- Two of these go into each double network jack, so 400,000 are needed a year.
- Job: keep 1.5 kV between the contacts' hooks and the earthed screen of a plug sliding in below them. A path through air or along a surface must be at least 1.5 mm.
- Datum: x back from the jack's front face, z up from the board.
- Groove that takes it, open at the front: 12.9 mm wide and 0.45 high at the mouth, 12.8 and 0.37 at its end, x 4.7; mid-height z 10.46.
- A metal face closes the groove at x 0.2.
- Hooks: from x 2.0 back, across 8 mm; undersides at z 10.8, falling to 10.66 at x 4.7 and steeply behind it.
- The plug's screen starts at x 3.4 or nearer the front.
- Air 0 to 55 °C; UL 94 V-0.

With less than half a millimetre of height, this is a job for film. I take polycarbonate, V-0, 0.25 mm thick. At about 15 kV/mm it stands 3.7 kV through its thickness, and it leaves 0.22 mm below the hooks, narrowing to 0.08 mm at its rear end.

The length decides the isolation. The film runs from x 0.25 to 4.7, which is 1.3 mm past the front edge of the plug's screen. With the way round its end, I estimate 1.6 mm to the nearest contact, to be proved by a voltage test. With 0.2 mm more it would touch the sloping contacts.

It is 12.7 mm wide, so it slides freely in the groove and rests on both side lips. A matched punch and die cut it, to ±0.05 mm. A steel-rule die, at about ±0.25 mm, is too coarse: the film has only 0.05 mm of play between the metal face and the groove's end, and one 0.25 mm short could leave a path of 1.4 mm. The corners have a 0.4 mm radius, which spares the punch and helps the film into the groove.

The model, in CadQuery:

```python
"""Hook guard. Slides into a port's roof, between the contacts' hooks and a plug's screen, for 1.5 kV; the shield's face shuts it in"""

from math import radians, tan
import cadquery as cq

DRAFT = 0.5
PORT_H = 6.85
PORT_FLOOR = 3.4
PLUG_STOP = 9.4
GUARD_END, GUARD_W, GUARD_T = 4.7, 12.7, 0.25  # from a plug's screen, 6 behind its nose, it is 1.6 round the guard's end to a contact
PLAY = 0.1
SHIELD_T = 0.2
PORT_ROOF = PORT_FLOOR + PORT_H
FLARE = (PLUG_STOP - SHIELD_T) * tan(radians(DRAFT))
GUARD_Z = PORT_ROOF + FLARE
GUARD_START = SHIELD_T + PLAY / 2

result = (
    cq.Workplane("XY", origin=((GUARD_START + GUARD_END) / 2, 0, GUARD_Z))
    .rect(GUARD_END - GUARD_START, GUARD_W)
    .extrude(GUARD_T)
    .edges("|Z")
    .fillet(0.4)
)
```
